A furnace door is a pan of 2 mm sheet, closed toward the furnace by a 3 mm rim. Two clamps pull on its free edge to squeeze a soft seal. That edge needs a stiffener inside the pan.

Datum: mid-height of the door, and the rim's outer face; depths run away from the furnace.

- Inside the pan, the edge is 906 high. The space runs from depth 3 to 80 and is 30 wide, and insulation needs at least 20 of that width. The pan's folds have an inner radius of 2.
- Two keepers stand on the outside of the edge at heights ±355, at depths 0 to 15. Each clamp presses on the face at depth 15 with 1.5 kN, toward the furnace, 22 outside the door's edge.
- A handle's two legs, 10 in diameter, meet the edge at ±142, depth 32. Someone may lean on it with 400 N.
- Between the clamps, the edge may bow by no more than 0.5, or the seal leaks.
- 60 a year are needed.

Two clamps pull at two points, but the seal pushes back along the whole edge. Each clamp also twists its keeper with 1500 x 22 = 33,000 N mm, so the 2 mm sheet needs backing there. A flat bar of S235, 70 x 8, stands on edge in the direction of the pull. It is a stock section that only needs sawing and drilling.

At worst the full 3 kN spreads over its 900 length, 3.3 N/mm. Between keepers 710 apart, the moment is at most 3.3 x 710²/8 = 208,000 N mm, and the stress 208,000/6,530 = 32 MPa. The bar bows about 0.2 mm, within the 0.5 allowed.

At 8 thick it leaves 22 of the 30 for insulation. At 900 long it stays 3 clear of the folds at each end, and at 70 wide, set against the rim, 7 clear of the pan's face.

Four holes of 12 take plug welds to the pan: two at the keepers' pressed faces and two behind the handle's legs, so these loads go into the bar.

The model, in FreeCAD:

```python
"""Keeper stile. x runs along the door's height from its middle, y toward the furnace from depth 38, the middle of the bar; z = 0 lies on the pan's side."""

import FreeCAD as App
import Part
from FreeCAD import Vector

SIDES = (-1, 1)
FRAME_T = 3
SHEET = 2
DOOR_H = 910
DOOR_ZM = 1147
DOOR_Y1 = -30  # the rim's face
STILE_W = 70
STILE_L = DOOR_H - 5 * SHEET
KEEPER_STILE_T = 8
STILE_Y, PLUG_WELD = DOOR_Y1 - FRAME_T - STILE_W / 2, 12  # middle of the bar's width; diameter of the holes for plug welds behind keepers and handle
HANDLE_L = 284
HANDLE_Y = -62
CLAMP_ZS = [DOOR_ZM - side * 355 for side in SIDES]
KEEPER_T = 15


def plate(length, width, t, holes=()):
    """A flat plate on z = 0, with through holes (x, y, diameter)."""
    flat = Part.makeBox(length, width, t, Vector(-length / 2, -width / 2, 0))
    for x, y, d in holes:
        flat = flat.cut(Part.makeCylinder(d / 2, t + 2, Vector(x, y, -1)))
    return flat


seats = [(z - DOOR_ZM, DOOR_Y1 - KEEPER_T) for z in CLAMP_ZS] + [(side * HANDLE_L / 2, HANDLE_Y) for side in SIDES]

result = plate(STILE_L, STILE_W, KEEPER_STILE_T, [(z, y - STILE_Y, PLUG_WELD) for z, y in seats])
Part.show(result)
```
